- Runs in a 20 mm bore between two pistons and drives a gripper jaw. Datum: the jaw's drive point on the bore's axis; X along, Z up.
- Pistons, one at each end: 11.76 mm spigot entering 1.5 mm, M4 screw. Each piston with its damper reaches 12.5 mm beyond the rack's end.
- Caps stand 43.5 mm either side of mid-stroke; stroke ±10 mm. The +X damper must touch 0.25 mm before full stroke, the -X one stay 0.25 mm clear.
- Drive tongue: 6.96 mm along X, Y 0.5 to 4.5, down to Z 5.5.
- Pinion: module 0.8, 22 teeth, 20°, 9 mm face, upright axis at Y 16.5.
- Loads: 220 N from a piston, up to 220 N at the teeth, 440 N at the tongue.
- Make 3,000 a year; clean, dry air.

The caps and dampers fix the length. Toward +X: 43.5 - 10 + 0.25 - 12.5 = 21.25 mm. Toward -X, with the clearance reversed, 20.75 mm. Together 42 mm.

A round bar suits the bore. At 19 mm it stays 0.5 mm off the wall, since the pistons do the guiding. 420 stainless is turned and tapped at both ends, with 11.8 mm recesses that centre the pistons. Then the flat, notch and teeth are cut. Only teeth and notch wear, so only they are surface-hardened, and the notch is ground.

The pitch line lies 16.5 - 8.8 = 7.7 mm from the axis. Thirteen gaps span about 32 mm, which covers 20 mm of travel with teeth to spare at each end. The notch is 7 mm wide with its floor at Z 5, 0.5 mm below the tongue.

The model, in build123d:

```python
"""Rack. Along X, the notch at the origin and on top, the teeth toward +Y."""

from math import pi, radians, tan
from typing import NamedTuple
from build123d import *

class Tapped(NamedTuple):
    """A blind thread."""
    d: float
    pitch: float
    depth: float
    mouth: float

    @property
    def drill(self):
        return round(self.d - self.pitch, 2)

    @property
    def drilled(self):
        return self.depth + 2 * self.pitch


BODY_L = 114
BORE_Y = 16.5
BREAK = 0.3  # lead-ins and broken edges
NOTCH_W = 7
NOTCH_Z = 5
NOTCH_R = 0.5
MODULE, TEETH, PRESSURE, BACKLASH = 0.8, 22, 20, 0.04
PITCH_R, TOOTH_PITCH = MODULE * TEETH / 2, pi * MODULE
CUSHION = 0.25  # the opening damper lands this far before full stroke; the closing one stands as far off its cap when the jaws meet
RACK_D, RACK_END, RACK_GAPS = 19, 21, 13
RACK_ENDS = (CUSHION - RACK_END, CUSHION + RACK_END)  # from the notch: the closing end, the opening end
RACK_LINE = BORE_Y - PITCH_R
SPIGOT_D = 11.8
SPIGOT_IN = 1.5
RACK_TAP = Tapped(4, 0.7, 8.5, 4.4)
SIDES = (-1, 1)
DOWN = (Align.CENTER, Align.CENTER, Align.MAX)


def point_length(d):
    """Length of a 118 degree drill point."""
    return d / 2 / tan(radians(59))


def facing(at, normal):
    """A place on a face, its z along the normal."""
    return Plane(at, z_dir=normal).location


def drilled_hole(d, depth):
    Hole(d / 2, depth)
    with Locations((0, 0, -depth)):
        Cone(0, d / 2, point_length(d), align=DOWN, mode=Mode.SUBTRACT)


def blind_hole(hole, flat=False):
    """A countersunk thread or reamed seat with the drilling under it."""
    CounterSinkHole(hole.d / 2, hole.mouth / 2, hole.depth, 90)
    if flat:
        Hole(hole.drill / 2, hole.drilled)
    else:
        drilled_hole(hole.drill, hole.drilled)


def lead_in(d):
    Cone(d / 2, d / 2 + BREAK, BREAK, align=DOWN, mode=Mode.SUBTRACT)


def recess(d, depth):
    """A shallow, flat seat."""
    Hole(d / 2, depth)
    lead_in(d)


tip, root = RACK_LINE + MODULE, RACK_LINE - 1.25 * MODULE
wide, narrow = (TOOTH_PITCH / 4 + BACKLASH / 2 + (y - RACK_LINE) * tan(radians(PRESSURE)) for y in (tip, root))
with BuildPart() as rack:
    with BuildSketch(Plane.YZ.offset(RACK_ENDS[0])):
        Circle(RACK_D / 2)
    extrude(amount=RACK_ENDS[1] - RACK_ENDS[0])
    chamfer(rack.edges().filter_by(GeomType.CIRCLE), BREAK)
    with BuildSketch():
        with Locations((0, tip + RACK_D / 2)):
            Rectangle(BODY_L, RACK_D)
        with GridLocations(TOOTH_PITCH, 0, RACK_GAPS, 1):
            Polygon((-narrow, root), (narrow, root), (wide, tip), (-wide, tip), align=None)
    extrude(amount=RACK_D, both=True, mode=Mode.SUBTRACT)
    with BuildSketch(Plane.XZ):
        with Locations((0, NOTCH_Z + RACK_D / 2)):
            RectangleRounded(NOTCH_W, RACK_D, NOTCH_R)
    extrude(amount=RACK_D, both=True, mode=Mode.SUBTRACT)
    with Locations([facing((x, 0, 0), (s, 0, 0)) for s, x in zip(SIDES, RACK_ENDS)]):
        recess(SPIGOT_D, SPIGOT_IN)
        with Locations((0, 0, -SPIGOT_IN)):
            blind_hole(RACK_TAP)

result = rack.part
```
